- Closes the wiring chamber of an outdoor limit switch. One screw opens it; it then swings right back and must stay on the body.
- Datum: seam plane z 0, centre line y 0, x from the cable end; mm.
- Body: 31 wide. Chamber opening x 7.3 to 40.5, 25.8 wide, R1.5, with a lip round it 1 wide and 1.35 high.
- Sponge ring on the lip, 2.5 thick, from 1.2 outside the opening's edge to 1.9 inside; squeeze 25 to 40 percent.
- Hinge bar: 22.6 wide, R2.4, axis x 2.6, z 1.3. Each end has a 2.8 hole, 8 deep, open toward the cable end through a 1.4 throat.
- Screw 2.5 x 9, head 5 across, into a 6 deep hole at x 49.2.
- Mounting screw heads, 8 across, at x 47, y ±10 to ±11, stay reachable.
- The switch's head begins at x 55.
- Cable entry: M20 x 1.5 in the body's end face at x 0, axis z -11.5. Its gland stays in place when the cover is opened.
- IP67, -30 to +70 °C; 100,000 a year.

The cover must seal with one screw and never come loose in the fitter's hand. I mould it in PBT-GF30 V0, parted at its rim with a step to the middle of the hinge stubs.

The ceiling lies 3 mm above the seam. Over a 1.35 mm lip that leaves 1.65 mm for the 2.5 mm sponge, a squeeze of 34 percent. The side wall and a 1 mm rib make the groove that holds the ring.

Two ears carry 2.6 mm stubs with flats 1.5 mm apart. With the cover upright, the flats snap through the 1.4 mm throats. With it shut, the stubs stand 2.6 mm high across the throats and cannot leave.

The cover swings about an axis 3.9 mm above the seam, so that it can lie right back over a cable gland. About the brief's axis, at 1.3 mm, its outside would come to lie 2.4 mm below the seam, but an M20 gland 24 mm across flats reaches up to 2.4 mm above it, so the two would foul by up to 4.8 mm. About the higher axis the cover, swung back, lies 2.8 mm above the seam and clears the gland by 0.4 mm. I ask the body's designer to raise the hinge bar and its holes by 2.6 mm to suit, with the bar's foot lengthened down to the body. This cover doesn't fit the bar at the brief's height.

The stubs now reach 5.2 mm above the seam, 0.2 mm past the cover's outside. So the ears end in round eyes, 4 mm across, which stand 0.9 mm above the outside and hold the whole stub.

With its rim down at the seam, the cover's end wall would swing 0.8 mm into the body's lip and jam. So from the hinge to x 9, round both corners, the rim ends 1.5 mm above the seam, over the 1.35 mm lip. The sponge there drags about 0.6 mm across the lip as the cover shuts, so the seal must be tested after repeated opening.

Past x 42.7 the cover narrows to a tongue 11.8 mm wide. Its edge at y 5.9 clears an 8 mm screw head centred at y 10, which reaches in to y 6. The screw's seat is 3.6 mm above the seam, so 5.4 mm of the screw enters the body.

The model, in CadQuery:

```python
"""Cover."""

from math import radians, tan
import cadquery as cq

DRAFT = 0.5
PLAY = 0.2
EDGE_R = 0.5
LEAN = tan(radians(DRAFT))
BODY_L = 55
BODY_W = 31
SEAM_Z = 25
NOTCH_X, NOTCH_R, TONGUE_X, TONGUE_W = 42.7, 4, 53.5, 11.8
CHAMBER_X = (7.3, 40.5)
CHAMBER_W = 25.8
CORNER_R = 1.5
GROOVE_OUT = 1.3
GASKET_W = 3.1
COVER_H, COVER_T, COVER_SCREW_X, COVER_SEAT, COVER_SINK_D = 5, 2, 49.2, 3.6, 6.6
HINGE_X = 2.6
HINGE_Z = 28.9  # lets the open cover lie above a cable gland
BAR_R = 2.4
BAR_W = 22.6
EAR_R = 2
RIM_X, RIM_Z = 9, 1.5  # from the hinge to here the rim ends above the body's lip, to swing clear of it
STUB_D = 2.6
STUB_L = 2
STUB_FLATS = 1.5
GASKET_RIB_H = 1.5
COVER_X = HINGE_X + BAR_R + PLAY
GASKET_IN = GROOVE_OUT - PLAY / 2 - GASKET_W
SCREW_CLEAR = 2.8


def level(z):
    return cq.Workplane("XY", origin=(0, 0, z))


def band(z, x0, x1, width, r):
    """A rounded rectangle from x0 to x1 on the centre line."""
    return level(z).center((x0 + x1) / 2, 0).rect(x1 - x0 - 2 * r, width - 2 * r).offset2D(r)


def chamber(z, grow=0):
    """The outline of the contact chamber, which lip, groove and gasket follow."""
    return band(z, CHAMBER_X[0] - grow, CHAMBER_X[1] + grow, CHAMBER_W + 2 * grow, max(CORNER_R + grow, 1))


def tongue_pocket():
    return band(0, NOTCH_X, COVER_SCREW_X - SCREW_CLEAR, TONGUE_W - 3, 1)


pivot, ceiling = (HINGE_X, HINGE_Z - SEAM_Z), COVER_H - COVER_T

# plan view, counterclockwise from the hinge end
plan_r = 0.8
body_y, tongue_y = BODY_W / 2, TONGUE_W / 2
cover = (
    level(-1)
    .moveTo(-1 + plan_r, -body_y)
    .lineTo(NOTCH_X - plan_r, -body_y)
    .tangentArcPoint((plan_r, plan_r))
    .lineTo(NOTCH_X, -tongue_y - NOTCH_R)
    .tangentArcPoint((NOTCH_R, NOTCH_R))
    .lineTo(TONGUE_X - plan_r, -tongue_y)
    .tangentArcPoint((plan_r, plan_r))
    .lineTo(TONGUE_X, tongue_y - plan_r)
    .tangentArcPoint((-plan_r, plan_r))
    .lineTo(NOTCH_X + NOTCH_R, tongue_y)
    .tangentArcPoint((-NOTCH_R, NOTCH_R))
    .lineTo(NOTCH_X, body_y - plan_r)
    .tangentArcPoint((-plan_r, plan_r))
    .lineTo(-1 + plan_r, body_y)
    .tangentArcPoint((-plan_r, -plan_r))
    .lineTo(-1, -body_y + plan_r)
    .tangentArcPoint((plan_r, -plan_r))
    .close()
    .extrude(COVER_H + 1, taper=2 * DRAFT)
)
cover = cover.faces(">Z").edges().fillet(0.4)

# side view, with the raised rim near the hinge
side = (
    cq.Workplane("XZ")
    .moveTo(pivot[0], RIM_Z)
    .lineTo(RIM_X, RIM_Z)
    .lineTo(RIM_X, 0)
    .lineTo(BODY_L, 0)
    .lineTo(BODY_L, COVER_H + 1)
    .lineTo(pivot[0], COVER_H + 1)
    .close()
    .extrude(BODY_W, both=True)
)
cover = cover.intersect(side)

# round eyes of the ears, which stand above the cover's outside to hold the whole stubs
eyes = (
    level(0)
    .center(pivot[0], 0)
    .rect(4 * EAR_R, BODY_W - 2)
    .extrude(COVER_H + EAR_R, taper=DRAFT)
    .intersect(cq.Workplane("XZ", origin=(pivot[0], 0, pivot[1])).circle(EAR_R).extrude(BODY_W, both=True))
)
cover = cover.union(eyes)

bar_end = COVER_X + COVER_H * LEAN / 2
bar_gap = (
    cq.Workplane(cq.Plane(origin=(0, 0, COVER_H + 1), xDir=(1, 0, 0), normal=(0, 0, -1)))
    .center((bar_end - 2) / 2, 0)
    .rect(bar_end + 2, BAR_W + 2 * PLAY + 0.1)
    .extrude(COVER_H + 2, taper=DRAFT)
)
cover = cover.cut(bar_gap)

# the flats snap through the keyholes with the cover upright
stub = (
    cq.Workplane("XZ", origin=(pivot[0], 0, pivot[1]))
    .circle(STUB_D / 2)
    .extrude(STUB_L, both=True)
    .intersect(cq.Workplane("XY", origin=(pivot[0], 0, pivot[1])).box(STUB_FLATS, 4 * STUB_L, 2 * STUB_D))
)
for y in (-BAR_W / 2 - PLAY, BAR_W / 2 + PLAY):
    cover = cover.union(stub.translate((0, y, 0)))

# Hollow underside; a rib makes the gasket's groove
cover = cover.cut(chamber(0, GROOVE_OUT).extrude(ceiling, taper=DRAFT))
rib_z = ceiling - GASKET_RIB_H
rib = (
    chamber(rib_z, GASKET_IN - PLAY)
    .extrude(GASKET_RIB_H)
    .cut(chamber(rib_z, GASKET_IN - PLAY - 1).extrude(GASKET_RIB_H))
)
cover = cover.union(rib)

# Round the ceiling's edges inside the rib
rib_mid = GASKET_IN - PLAY - 0.5
cover = cover.edges(
    cq.selectors.BoxSelector(
        (CHAMBER_X[0] - rib_mid, -CHAMBER_W / 2 - rib_mid, ceiling - 0.1),
        (CHAMBER_X[1] + rib_mid, CHAMBER_W / 2 + rib_mid, ceiling + 0.1),
    )
).fillet(EDGE_R)

cover = cover.cut(tongue_pocket().extrude(1.9, taper=DRAFT))
cover = (
    cover.faces("+Z")
    .workplane(origin=(COVER_SCREW_X, 0, COVER_H))
    .cboreHole(SCREW_CLEAR, COVER_SINK_D, COVER_H - COVER_SEAT)
)

result = cover
```
